A toy car has an open knife switch, and this spring contact receives the blade. It must press on the blade with at least 0.5 N, carry 2 A for short times, and last for thousands of strokes.

Take the centre of its eyelet on the plastic wall as datum. The eyelet's shank is 2.5 mm; its seat is 4.6 mm across and stands 0.2 mm proud. The blade, 0.5 mm thick and 6 mm wide, slides flat on the wall. Along the middle of its outer face runs a bead, 0.3 mm high and 2.6 mm wide at its base. It pivots 16 mm to one side at the same height, swings down from above, and comes to rest with its lower edge 2.3 mm from the datum, rising at 19° away from the pivot. It may arrive up to 0.3 mm off the wall.

On the side away from the pivot there is a wall at 7.3 mm, which leans in to 7.2 at the floor, and the floor is 7.15 mm down. The cell's end is 3.8 mm off the wall, and a battery spring is clamped under the same eyelet. The contact must not turn on it. We build 30,000 cars a year.

Phosphor bronze springs well and conducts, so the contact is stamped from 0.3 mm strip and formed in a progressive die.

The eyelet holds a tongue on a broad foot. The foot stands 0.1 mm off the floor and little more from the side wall, which keeps it from turning. The leaf, 3.6 mm wide, rises from that foot beside the tongue, parted from it by a 0.6 mm slit. So it is about 8.7 mm long to its knee, where a leaf starting at the eyelet would be much shorter and stiffer. Its head reaches back over the eyelet, into the blade's path.

The head leans 10° toward the wall, and its knee stands 0.45 mm into the blade's way. With a rigid root that would give 1.8 N and about 290 MPa, which spring-hard bronze stands. The foot gives a little, so I expect about 0.8 N; a sample must show it. Beyond the knee a 1.4 mm lip flares out and leads the blade in. Once the blade is home, the lip's corner nearest the pivot rides on the bead, which lifts it about 0.65 mm instead of 0.45. Force and stress then rise by up to half, to at most 1.2 N and, with a rigid root, about 420 MPa, which the bronze still stands.

The part in build123d (millimetres):

```python
"""Switch contact. The eyelet holds a tongue on the foot. The leaf rises from the same foot, further from the blade's pivot, and its head reaches back over the eyelet.
The origin is the eyelet's centre on its seat, 0.2 off the wall. y points up, z away from the wall, and the blade's pivot lies at x = 16."""

from build123d import *

CELL_D = 14.3
CELL_X = 8
HOLDER_W = 33
HOLDER_WALL = 1.2
HOLDER_FLOOR = 1
CELL_Z = HOLDER_FLOOR + CELL_D / 2
CLIP_R = HOLDER_W / 2 - HOLDER_WALL - CELL_X
LAND_D = 4.6
EYELET_D = 2.5
EYELET_HOLE = EYELET_D + 0.1
NEST_PLAY = 0.1  # round the contact's foot, which the floor and the side wall keep from turning
CONTACT_T, CONTACT_R, CONTACT_SLIT, CONTACT_CORNER_R = 0.3, 0.6, 0.6, 0.25
FOOT_LOW, TOE_X = HOLDER_FLOOR + NEST_PLAY - CELL_Z, NEST_PLAY + 0.1 - CLIP_R  # from the contact's eyelet
LEAF_W, LEAF_ROOT, LEAF_TOP, HEAD_W = 3.6, -4.5, 3.4, 6  # the leaf springs from the foot and rises beside the eyelet
ARM_L, ARM_ANGLE = 0.7, 10  # the knee stands 0.45 into the blade's way, and presses with 0.8 N
LIP_L, LIP_ANGLE = 1.4, 45  # the lip flares past the blade's face, and leads it in


def corner(sketch, x, y):
    return sketch.vertices().sort_by_distance((x, y, 0))[0]


tongue, slit = LAND_D / 2, LAND_D / 2 + CONTACT_SLIT
back = -slit - LEAF_W
with BuildPart() as contact:
    with BuildSketch() as flat:
        Polygon((TOE_X, FOOT_LOW), (tongue, FOOT_LOW), (tongue, 0), (-tongue, 0), (-tongue, LEAF_ROOT), (-slit, LEAF_ROOT), (-slit, slit),
                (back + HEAD_W, slit), (back + HEAD_W, LEAF_TOP), (back, LEAF_TOP), (back, LEAF_ROOT), (TOE_X, LEAF_ROOT), align=None)
        fillet([corner(flat, *at) for at in ((-tongue, LEAF_ROOT), (-slit, LEAF_ROOT), (-slit, slit), (back, LEAF_ROOT))], CONTACT_CORNER_R)
        Circle(tongue)
        Circle(EYELET_HOLE / 2, mode=Mode.SUBTRACT)
    extrude(amount=CONTACT_T)
    # The head leans toward the wall, and past its knee a flared lip leads the blade in
    end = contact.faces().sort_by(Axis.Y)[-1]
    for way, angle, length in ((-1, ARM_ANGLE, ARM_L), (1, LIP_ANGLE, LIP_L)):
        across = Vector(way, 0, 0)
        bend = Axis(end.center() + across.cross(end.normal_at()) * (CONTACT_R + CONTACT_T / 2), across)
        revolve(end, bend, angle)
        end = end.rotate(bend, angle)
        extrude(end, length)
        end = end.translate(end.normal_at() * length)

result = contact.part
```
